A small cap over an armature's commutator is moved up and down from a bar above it. This piece joins the two, and steadies the top of the armature's shaft.

- Datum: the cap's top face, on the common axis; heights are upward.
- The cap has an M10 x 1 thread, 12 mm deep from the datum, and reaches 40 mm below it.
- The bar's underside is at 220. It is 13 mm thick, with an 8.4 mm hole and an M8 nut on top.
- From 5 to 114 the piece slides in a steel bore of 12.05 mm, 8 mm each stroke.
- The armature's 5 mm shaft comes up through the cap to 8 mm above the datum, or to 18 if the cap is driven fully down. It turns slowly as the armature is indexed.
- Tearing wire pulls sideways on the cap's lower end with 47 N.
- 80 a year.

The long sliding fit decides the stock: 12 mm hardened and ground shaft, used at its own diameter, so only the ends need turning.

Its shoulders do the locating. The lower one seats on the cap, under it an M10 x 1 thread with a relief. The upper one bears on the bar's underside at 220, with an M8 end through the bar for the nut.

A 5.1 mm bore from below centres the armature's shaft within 0.05 mm a side. It ends 23 mm above the datum, 5 mm past the highest the shaft can come, and has a lead-in at its mouth.

The weakest section is the relief, 8.5 mm outside and 5.1 inside. The 47 N pull acts 40 mm below the shoulder: 1880 N mm on 52 mm³ is 36 N/mm², which this steel carries easily.

The part in build123d (millimetres):

```python
"""Shield stem. The datum, the cap's top face, is at z = 262 here; z is upward."""

from functools import cache
from build123d import *

UP = (0, 0, 1)
RIGHT = (1, 0, 0)
BACK = (0, 1, 0)
ADD, CUT = Mode.ADD, Mode.SUBTRACT
LEAD_IN = 0.5
SHAFT_D = 5
THREAD_RELIEF = 2
SHIELD_END = 222
BAR_Z = (482, 495)
STEM_D = 12
STEM_Z = (SHIELD_END + 40, BAR_Z[1] + 21)
STEM_FOOT = SHIELD_END + 30
PLANES, WAYS, ORIGIN = {"x": Plane.YZ, "y": Plane.XZ, "z": Plane.XY}, {"x": RIGHT, "y": BACK, "z": UP}, [(0, 0)]
THROUGH = 4000


def span(size):
    return (min(size), max(size)) if isinstance(size, tuple) else (-size / 2, size / 2)


def first_plane(axis, ends):
    return PLANES[axis].offset(span(ends)[0] * (-1 if axis == "y" else 1))


def pull(sketch, axis, ends, mode):
    extrude(sketch.sketch, span(ends)[1] - span(ends)[0], dir=WAYS[axis], mode=mode)


def rounds(axis, ends, d, at=ORIGIN, mode=ADD):
    with BuildSketch(first_plane(axis, ends)) as s:
        with Locations(*at):
            Circle(d / 2)
    pull(s, axis, ends, mode)


def bore(axis, d, ends=THROUGH, at=ORIGIN):
    rounds(axis, ends, d, at, CUT)


def rims(builder, axis, d, *levels):
    """The round edges of that diameter at these places along the axis."""
    edges = builder.edges().filter_by(GeomType.CIRCLE).filter_by(lambda e: abs(2 * e.radius - d) < 0.001)
    return [e for e in edges if any(abs(e.arc_center.dot(Vector(WAYS[axis])) - level) < 0.001 for level in levels)]


def lead_in(builder, axis, d, *levels):
    chamfer(rims(builder, axis, d, *levels), LEAD_IN)


def fit(builder, axis, d, mouth, floor, at=ORIGIN):
    """Bores that something fits in, with a lead-in at the mouth."""
    bore(axis, d, (mouth, floor), at)
    lead_in(builder, axis, d, mouth)


def turned(axis, points, mode=ADD):
    """Revolves an outline of (diameter, place along the axis), which starts and ends on the axis."""
    outline = [(0, points[0][1]), *[(d / 2, at) for d, at in points], (0, points[-1][1])]
    with BuildSketch(Plane.XZ if axis == "z" else Plane.XY) as s:
        Polygon(*[p[::-1] if axis == "x" else p for p in outline], align=None)
    revolve(s.sketch, Axis((0, 0, 0), WAYS[axis]), mode=mode)


def stepped(axis, start, *steps, lead=0.5):
    """A shaft from start through steps of (diameter, end), with a lead-in at both ends."""
    points = [p for (d, end), begin in zip(steps, (start, *[e for _, e in steps])) for p in ((d, begin), (d, end))]
    (first, _), (last, end) = steps[0], steps[-1]
    turned(axis, [(first - 2 * lead, start), (first, start + lead), *points[1:-1], (last, end - lead), (last - 2 * lead, end)])


@cache
def make_shield_stem():
    """Its bore centres the top of the rotor's shaft; M10 x 1 below, M8 on top."""
    with BuildPart() as p:
        stepped("z", STEM_FOOT, (10, STEM_Z[0] - THREAD_RELIEF), (8.5, STEM_Z[0]), (STEM_D, BAR_Z[0]), (8, STEM_Z[1]), lead=0.7)
        fit(p, "z", SHAFT_D + 0.1, STEM_FOOT, SHIELD_END + 63)
    return p.part


result = make_shield_stem()
```
